A flat-backed switch box has to sit on the round steel barrel of a dust collector. This part gives it a flat, earthed seat. The datum is the middle of the box's back; x is to the right, y up.

- Barrel: 500 mm outside diameter, upright, 1.5 mm sheet. The box's back stands 260 mm from its axis.
- Box: 152 x 222 mm, under 2 kg, held by four M5 screws at x = ±38, y = ±62, driven from inside the box.
- An M5 earth screw at x = -11, y = 20 needs bare steel and a lasting path to the barrel.
- An O-ring groove 19.8 mm across surrounds every screw in the box's back, and needs a flat face (IP54).
- The stop button, at x = 39, y = -48, takes a push of 40 N.
- The motor on the barrel makes everything vibrate.
- One per machine, 2,000 a year.

To stand a flat face on a cylinder I use a shallow U of 2.5 mm S235, laser-cut, bent twice and welded to the barrel by its legs. The weld is also the earth path, and the earth screw's place is masked when the housing is powder-coated.

The face is 110 mm wide and 150 mm high. The outermost O-ring grooves reach 38 + 9.9 = 47.9 mm from the middle, and the face stays flat to 50 mm, where the bends begin. The stop button's centre lies between the legs, so a push presses the bracket onto the barrel.

The legs are 15.6 mm deep. Their inner edges touch the barrel, and the curve leaves half a millimetre open outside for the weld.

Behind the face, 7.5 mm or more remains. That is room for M5 weld nuts 4 mm high, whose collars sit in the five 7 mm holes, so all screws go in from the box.

CAD program (build123d, mm):

```python
"""Box bracket."""

import math
from build123d import *

BARREL_R = 250
BOX_R = 260
BOX_BRACKET = (110, 150, 2.5)
BOX_HOLES = (76, 124)
EARTH_AT = (-11, 20)
BOX_BRACKET_HOLES = [*[(u * BOX_HOLES[0] / 2, v * BOX_HOLES[1] / 2) for v in (-1, 1) for u in (-1, 1)], EARTH_AT]
WELD_HOLE = {5: 7, 6: 8, 8: 10.5}


def leg_of(hypotenuse, other):
    return math.sqrt(hypotenuse**2 - other**2)


def sheet_section(points, t, r):
    """Sheet t thick on the right of a line through (x, z) points, whose corners have the radius r."""
    with BuildSketch(Plane.XZ) as section:
        with BuildLine():
            FilletPolyline(*points, radius=r)
            offset(amount=t, side=Side.RIGHT)
        make_face()
    return section.sketch


def channel(w, deep, t):
    """A U bent with an inside radius of t: the outside of its web lies on z = 0, its legs point to -z, toward the barrel."""
    return sheet_section([(-w / 2, -deep), (-w / 2, 0), (w / 2, 0), (w / 2, -deep)], t, 2 * t)


def barrel_bracket(w, h, t, out, holes, hole_d):
    """A U whose legs stand on the barrel, with its face at the radius out."""
    with BuildPart() as bracket:
        extrude(channel(w, out - leg_of(BARREL_R, w / 2 - t), t), amount=h / 2, both=True)
        with Locations(*holes):
            Hole(hole_d / 2)
    return bracket.part


result = barrel_bracket(*BOX_BRACKET, BOX_R, BOX_BRACKET_HOLES, WELD_HOLE[5])
```
